- Drives a toy drone's rotor gear from a small motor at 5.8 to 1.
- Measured down from the motor's face: the shaft is 1.0 mm thick, knurled to 1.08, and ends at 3.5.
- Mating gear: acetal, 64 teeth, module 0.3, 20°, profile shift -0.3, 11.25 mm from the motor's axis, teeth from 1.9 to 3.8 below the face.
- A support around the shaft, with a 6.5 mm hole, reaches 1.2 below the motor's face.
- Up to 28,500 rpm and 1.6 mN m, unlubricated, in open air with some dust.
- Fitted with a hand press, with no gauge for depth.
- 400,000 a year.

With 64 teeth opposite, 5.8 to 1 means 11 teeth, and 0.3 x (11 + 64) / 2 gives the required 11.25 mm. So few teeth would be badly undercut, so they get a profile shift of +0.3, which matches the gear's -0.3 and leaves the centres alone.

A tooth carries 1.6 mN m / 1.65 mm = 1 N, which moulded plastic can take. PA6 is chosen because it runs dry against acetal better than acetal on itself.

The bore is 0.99 mm, so the knurl bites into it. It is blind: the worker presses until the shaft bottoms, and the depth is right without a gauge. That leaves a 0.6 mm floor.

The teeth are 2.8 mm wide and overlap the gear at both ends, so small errors in height cost no contact. A 2.5 mm hub above them lengthens the grip and passes into the support's hole.

The part in CadQuery (millimetres):

```python
"""Pinion. Pressed on the knurl of the motor's 1 mm shaft until that bottoms in the blind bore.

Drawn where it sits in the drone, with z up from the floor: the motor's face is at z = 56.8 and its shaft points down.
"""

import math
import cadquery as cq

LEAD_IN = 0.3  # chamfer at the bore's mouth
MODULE = 0.3
PINION_TEETH = 11
PRESSURE_ANGLE = 20
SHIFT = 0.3
BACKLASH = 0.1
DEDENDUM = 1.4  # in modules; with the backlash it lets the centres close by 0.1
MOTOR_Z = 56.8
MOTOR_SHAFT_L = 3.5
PINION_Z = 52.7
PINION_W = 2.8
PINION_BORE = 0.99
PINION_HUB = (2.5, 0.8)


def tan(degrees):
    return math.tan(math.radians(degrees))


def tooth_outline(plane, teeth, shift, thinning):
    """An involute spur wheel with a tooth on +x; thinning is its share of the backlash."""
    pitch, angle = MODULE * teeth / 2, math.radians(PRESSURE_ANGLE)
    base, tip, root = pitch * math.cos(angle), pitch + MODULE * (1 + shift), pitch - MODULE * (DEDENDUM - shift)

    def involute(a):
        return math.tan(a) - a

    def half(r):
        thickness = MODULE * (math.pi / 2 + 2 * shift * math.tan(angle)) - thinning * BACKLASH
        return thickness / (2 * pitch) + involute(angle) - involute(math.acos(min(base / r, 1)))

    def at(r, side, k):
        a = 2 * math.pi * k / teeth + side * half(r)
        return r * math.cos(a), r * math.sin(a)

    middle = (base + tip) / 2
    wheel = plane.moveTo(*at(root, -1, 0))
    for k in range(teeth):
        if k > 0:
            wheel = wheel.lineTo(*at(root, -1, k))
        wheel = (
            wheel.lineTo(*at(base, -1, k))
            .threePointArc(at(middle, -1, k), at(tip, -1, k))
            .lineTo(*at(tip, 1, k))
            .threePointArc(at(middle, 1, k), at(base, 1, k))
            .lineTo(*at(root, 1, k))
        )
    return wheel.close()


top = PINION_Z + PINION_W + PINION_HUB[1]

wheel = tooth_outline(cq.Workplane("XY", origin=(0, 0, PINION_Z)), PINION_TEETH, SHIFT, 0.3).extrude(PINION_W)

# 1 degree of draft, PINION_HUB[0] across at the top
hub = (
    cq.Workplane("XY", origin=(0, 0, PINION_Z + PINION_W))
    .circle(PINION_HUB[0] / 2 + PINION_HUB[1] * tan(1))
    .extrude(PINION_HUB[1], taper=1)
)

result = (
    wheel.union(hub)
    .faces(">Z")
    .workplane(origin=(0, 0, top))
    .hole(PINION_BORE, top - (MOTOR_Z - MOTOR_SHAFT_L))
    .faces(">Z")
    .edges(cq.selectors.RadiusNthSelector(0))
    .chamfer(LEAD_IN)
)
```
